- This part cushions a turn signal's arm on the far side of the motorcycle's bracket, under the mounting nut.
- Datum: the face of the backing washer, 24 mm across.
- Under the washer lies a ground eyelet: ring 18 mm across, 0.8 mm thick, with a neck 3 mm wide. Its wire barrel runs from 13 to 18 mm radius and reaches 1.1 mm from the datum toward the bracket. The neck points 48° away from the line of the sleeve's flats.
- Middle: steel sleeve, 18 mm across, flats 12.5 mm apart.
- Bracket: 2.5 to 4 mm thick. Through its hole comes the other damper's spigot, 21 mm across with flats 16 mm apart, by up to 2 mm.
- Flange to washer is 17.5 mm; the other damper is 7.1 mm thick when free. Squeeze wanted: 10 to 20%.
- Weather and vibration.
- 100,000 a year.

With 9.6 mm of free thickness the two dampers add up to 16.7 mm, so a 2.5 mm bracket squeezes them by 10% and a 4 mm one by 19%.

The eyelet shapes the rest. The broad ring, 33 mm across and 5.5 mm thick, stays over 2 mm short of the washer, so the wire barrel keeps about 1 mm of air above it. A pad 26 mm across fills the middle, and a raised face of 1.6 mm, 23.6 mm across, meets the washer. In it is a round seat of 18.4 mm for the eyelet, with a slot 4 mm wide for its neck. The eyelet can thus lie metal to metal between sleeve and washer, and the slot sets its direction.

Toward the bracket a pocket 2 mm deep takes the spigot. The hole has the sleeve's own outline, so its flats key the rubber.

I choose EPDM of 70 Shore A for the weather, compression-moulded, with rounded outer edges.

The part in CadQuery (millimetres):

```python
"""Inner damper. The backing washer's face lies at z = -2.5, and +z points toward the bracket."""

import cadquery as cq

WASHER_D = 24
INNER_D = 33
DAMPER_T = 5.5
PAD_D = 26
PAD_T = 2.5
GROOVE_D, KEY_W = 21, 16  # the bracket's hole and its two flats
NEST_DEPTH = 2
SQUEEZE = 1.6  # each damper is drawn free, so far into its washer
SLEEVE_D, SLEEVE_FLATS = 18, 12.5  # keyed in the rubber, and too wide to turn in the bracket's hole
EYELET_D = 18
EYELET_T = 0.8
EYELET_L = 18
EYELET_ANGLE = 48


def double_d(d, flats):
    """A circle with a flat at +y and at -y."""
    return cq.Sketch().circle(d / 2).rect(d + 1, flats, mode="i")


def make_damper(d, pad):
    """A rubber ring on the sleeve's flats; its face toward +z bears on the motorcycle's bracket."""
    ring = cq.Workplane("XY").circle(d / 2).extrude(DAMPER_T).edges("%CIRCLE").fillet(1.2)
    step = cq.Workplane("XY").circle(PAD_D / 2).extrude(-pad).faces("<Z").edges().fillet(0.8)
    boss = (
        cq.Workplane("XY", origin=(0, 0, -pad))
        .circle(WASHER_D / 2 - 0.2)
        .extrude(-SQUEEZE)
    )
    bore = (
        cq.Workplane("XY")
        .placeSketch(double_d(SLEEVE_D, SLEEVE_FLATS))
        .extrude(d, both=True)
    )
    return ring.union(step).union(boss).cut(bore)


nest = (
    cq.Workplane("XY", origin=(0, 0, DAMPER_T))
    .placeSketch(double_d(GROOVE_D, KEY_W))
    .extrude(-NEST_DEPTH)
)

# a seat for the eyelet and its neck
seat = (
    cq.Workplane("XY", origin=(0, 0, EYELET_T - PAD_T))
    .circle(EYELET_D / 2 + 0.2)
    .extrude(-PAD_T)
    .transformed(rotate=(0, 0, 180 + EYELET_ANGLE))
    .rect(EYELET_L, 4, centered=(False, True))
    .extrude(-PAD_T)
)

result = make_damper(INNER_D, PAD_T).cut(nest).cut(seat)
```
